Hold an infrared docking sensor behind a window in the front wall of an indoor vehicle. The window is 35 mm wide and 15 high, with its lower edge 206 mm above the floor. The sensor measures 28 mm across, 20 deep and 14 high, weighs 15 g, and has two M3 threads in its underside, 18 mm apart at mid-depth. Two M3 studs point inward from the wall, 20 mm apart and 196 mm above the floor, with about 6.5 mm of thread. The wall is bowed to a 750 mm radius, hollow side in.

The studs lie 10 mm below the window's edge, so a plain angle is enough: one leg down the wall, and one shelf level with that edge. The 14 mm sensor then fills the 15 mm window's height.

The holes for the sensor are 17 mm from the wall. That puts its front 7 mm back, clear of the rounded bend, which takes up the first 4 mm of the shelf. The shelf is 28 mm deep and carries the sensor's full depth.

At 30 mm wide, the flat leg touches the hollow wall along its two edges, with 0.15 mm behind its middle. It sits without rocking, so it needs no curve of its own. Laser-cut from 2 mm DC01, bent once and zinc plated, it leaves about 4.5 mm of stud for a locking nut.

The part in build123d (millimetres):

```python
"""Dock bracket. z = 0 is the shelf's top, 206 above the floor; x = 0 is the leg's face towards the wall, and x runs into the vehicle."""

from build123d import *

SIDES = (-1, 1)  # left, right
CLEAR = {3: 3.4, 4: 4.5, 5: 5.5, 6: 6.6}  # clearance holes
BEND_R = {1.5: 1.5, 2: 2, 3: 3, 4: 4, 5: 6, 6: 8}  # inside bend radius for each thickness
DOCK_WINDOW, DOCK_WINDOW_Z = (35, 15), 213.5
DOCK_STUD_PITCH, DOCK_STUD_Z = 20, 196
THIN = 2  # light brackets
UP = (Align.CENTER, Align.CENTER, Align.MIN)


def rod(d, z0, z1, places=((0, 0),), mode=Mode.ADD, plane=Plane.XY):
    with Locations(plane.offset(z0)):
        with Locations(*places):
            Cylinder(d / 2, z1 - z0, align=UP, mode=mode)


def bore(d, z0, z1, places=((0, 0),), plane=Plane.XY):
    rod(d, z0, z1, places, Mode.SUBTRACT, plane)


def folded(plane, t, *middle, radius=None):
    """The section of a bent sheet, from the corners of its middle line."""
    with BuildSketch(plane) as section:
        with BuildLine():
            FilletPolyline(*middle, radius=(radius or BEND_R[t]) + t / 2)
        trace(line_width=t)
    return section.sketch


DOCK_SHELF_Z = DOCK_WINDOW_Z - DOCK_WINDOW[1] / 2
DOCK_SENSOR_X, DOCK_SENSOR_TAPS = 17, 18

with BuildPart() as bracket:
    extrude(folded(Plane.XZ, THIN, (THIN / 2, -18), (THIN / 2, -THIN / 2), (28, -THIN / 2)), amount=15, both=True)
    bore(CLEAR[3], 0, THIN, [(side * DOCK_STUD_PITCH / 2, DOCK_STUD_Z - DOCK_SHELF_Z) for side in SIDES], Plane.YZ)
    bore(CLEAR[3], -THIN, 0, [(DOCK_SENSOR_X, side * DOCK_SENSOR_TAPS / 2) for side in SIDES])

result = bracket.part
```
